- Grips an encoder cable inside a plastic cap, so that a pull outside does not reach the small plug on the board.
- Datum: the plane of two screw bosses in the cap, z = 0, with z away from them. The cable runs along x.
- Bosses at y = ±7 mm, for 2.2 mm tapping screws.
- Cable: 6.4 mm across, with its axis at z = 1.3. A fixed jaw in the cap reaches to z = -1.3 on its other side. The jacket should be squeezed by about a fifth.
- Room: 6.7 mm deep in the middle, over a width of 12 mm. Along the cable 3.4 mm is free each way from the screws' line.
- About 100 °C, dry.
- One a motor, 20,000 a year.

The two jaws must stand 5.2 mm apart to squeeze a 6.4 mm jacket by 19%. The fixed one gives 1.3 mm, so this saddle is 3.9 mm deep. The clamp is tightened until its ears lie on the bosses, and the squeeze no longer depends on the fitter's hand.

The saddle is 6.8 mm wide at its mouth and narrows by 3° a side, with 2.4 mm radii at its floor. It leaves the mould easily and does not cut the jacket. Above the cable the bridge is 2 mm thick, the same as the ears. Total depth is 5.9 mm and the bridge is 9.8 mm wide, inside the room given.

Along the cable the clamp measures 3.6 mm, with ears rounded to 4.8 mm around 2.4 mm holes. Glass-filled PBT resists creep under the screws at 100 °C. The tool parts at the face that lies on the bosses, and needs no slide.

The model, in build123d:

```python
"""Lead clamp. The loose jaw; z = 0 lies on the bosses of the cradle, which is the fixed jaw in the cap, and the lead runs along x."""

import math
from build123d import *

OUTLET_Z = 9
CLAMP_SCREW_Y = 7
CLAMP_SEAT = 10.3
CLAMP_BOSS_D = 4.8
CLAMP_HOLE = 2.4
CLAMP_T, CLAMP_W, CLAMP_EAR_T, CLAMP_DRAFT = 3.6, 9.8, 2, 4
JAW_W = 6.8
JAW_H = 5.2


def slope(degrees):
    return math.tan(math.radians(degrees))


def outline(corners, plane=Plane.XY):
    """A polygon whose corners are (x, y) or (x, y, radius)."""
    with BuildSketch(plane) as sketch:
        Polygon(*[p[:2] for p in corners], align=None)
        for radius in sorted({p[2] for p in corners if len(p) > 2}):
            at = [Vector(p[:2]) for p in corners if p[2:] == (radius,)]
            fillet([v for v in sketch.vertices() if any((Vector(v) - p).length < 1e-4 for p in at)], radius)
    return sketch.sketch


CRADLE_DEPTH = OUTLET_Z + JAW_H / 2 - CLAMP_SEAT
SADDLE_DEPTH = JAW_H - CRADLE_DEPTH

lean = SADDLE_DEPTH * slope(3)
with BuildPart() as clamp:
    with BuildSketch():
        Rectangle(CLAMP_T, 2 * CLAMP_SCREW_Y)
        with Locations((0, -CLAMP_SCREW_Y), (0, CLAMP_SCREW_Y)):
            Circle(CLAMP_BOSS_D / 2)
    extrude(amount=CLAMP_EAR_T, taper=CLAMP_DRAFT)
    with BuildSketch():
        Rectangle(CLAMP_T, CLAMP_W)
    extrude(amount=SADDLE_DEPTH + CLAMP_EAR_T, taper=CLAMP_DRAFT)
    fillet(clamp.edges().group_by(Axis.Z)[-1].filter_by(Axis.X), 3)
    jaw = [(-JAW_W / 2, 0), (JAW_W / 2, 0), (JAW_W / 2 - lean, SADDLE_DEPTH, 2.4), (lean - JAW_W / 2, SADDLE_DEPTH, 2.4)]
    extrude(outline(jaw, Plane.YZ), amount=CLAMP_T, both=True, mode=Mode.SUBTRACT)
    with Locations((0, -CLAMP_SCREW_Y), (0, CLAMP_SCREW_Y)):
        Hole(CLAMP_HOLE / 2)

result = clamp.part
```
